An optical fibre head, 20 x 2 x 1.5 mm, lies in a seat in the underside of a wafer blade's prong, and this part keeps it there through a 1 mm rubber cord 16 mm long. It sits in a pocket 9.5 x 24.5 mm and 1.3 mm deep with corners of radius 2.25; from the pocket's centre, the head's long axis runs 1.7 mm to one side, and three M1.6 countersunk screws with 3 mm heads stand 2.1 mm to the other, at 0 and ±4.5 mm along it. The head's face lies 0.05 mm below the pocket's floor, screw force must not reach it, and nothing may stand proud of the underside. The opposite prong has the mirrored pocket, so a blade takes two, 300 a year, in clean-room air.

The head weighs next to nothing, so thinness and a gentle, steady press decide the shape. A 1.2 mm plate of 304 stainless, laser cut, bears on the pocket's floor and ends 0.1 mm under flush. The screws pull metal on metal, and only the cord touches the head.

The cord lies in a milled groove 0.75 mm deep. With the 0.05 mm gap to the head it has 0.8 mm of room, a squeeze of 20 %. The groove is 16 mm long with round ends, which nip the square-cut cord and hold it during fitting. Beneath it 0.45 mm of steel remains.

Countersinks of 3.6 mm take the screw heads just below the plate's outer face. Holes and groove are symmetrical about the middle of the length, so the same piece, turned end for end, fits the mirrored pocket.

The part in build123d (millimetres):

```python
"""Head clamp, drawn upside down to its place in the blade: z = 0 bears on the pocket's floor, and the outer face is on top."""

from build123d import *

TIP_SCREW_X = 66.7
TIP_SCREW_PITCH = 4.5
CLAMP, CLAMP_HOLE_D, CLAMP_SINK_D = 1.2, 2, 3.6
HEAD_X = 70.5
CORD_L = 16
CORD_GROOVE_W, CORD_GROOVE_DEEP = 1.5, 0.75  # the groove's round ends nip the cord and keep it in
HEAD_CLAMP_X, HEAD_CLAMP_W, HEAD_CLAMP_L, HEAD_CLAMP_R = 68.8, 9, 24, 2


def head_clamp_plan(margin=0):
    with BuildSketch(mode=Mode.PRIVATE) as plan:
        RectangleRounded(HEAD_CLAMP_W + 2 * margin, HEAD_CLAMP_L + 2 * margin, HEAD_CLAMP_R + margin)
    return plan.sketch


def slot_plan(x, y, length, width, turn=0):
    with BuildSketch(mode=Mode.PRIVATE) as plan:
        with Locations((x, y)):
            SlotOverall(length, width, rotation=turn)
    return plan.sketch


def clamp_plate(plan, holes):
    with BuildPart() as clamp:
        extrude(plan, CLAMP)
        with Locations(*[(x, y, CLAMP) for x, y in holes]):
            CounterSinkHole(CLAMP_HOLE_D / 2, CLAMP_SINK_D / 2, counter_sink_angle=90)
    return clamp.part


HEAD_CLAMP_HOLES = [(TIP_SCREW_X - HEAD_CLAMP_X, k * TIP_SCREW_PITCH) for k in (-1, 0, 1)]
CORD_GROOVE_X = HEAD_X - HEAD_CLAMP_X

# One piece serves both prongs; the groove for the cord lies under the fibre head
with BuildPart() as clamp:
    add(clamp_plate(head_clamp_plan(), HEAD_CLAMP_HOLES))
    extrude(slot_plan(CORD_GROOVE_X, 0, CORD_L, CORD_GROOVE_W, 90), CORD_GROOVE_DEEP, mode=Mode.SUBTRACT)

result = clamp.part
```
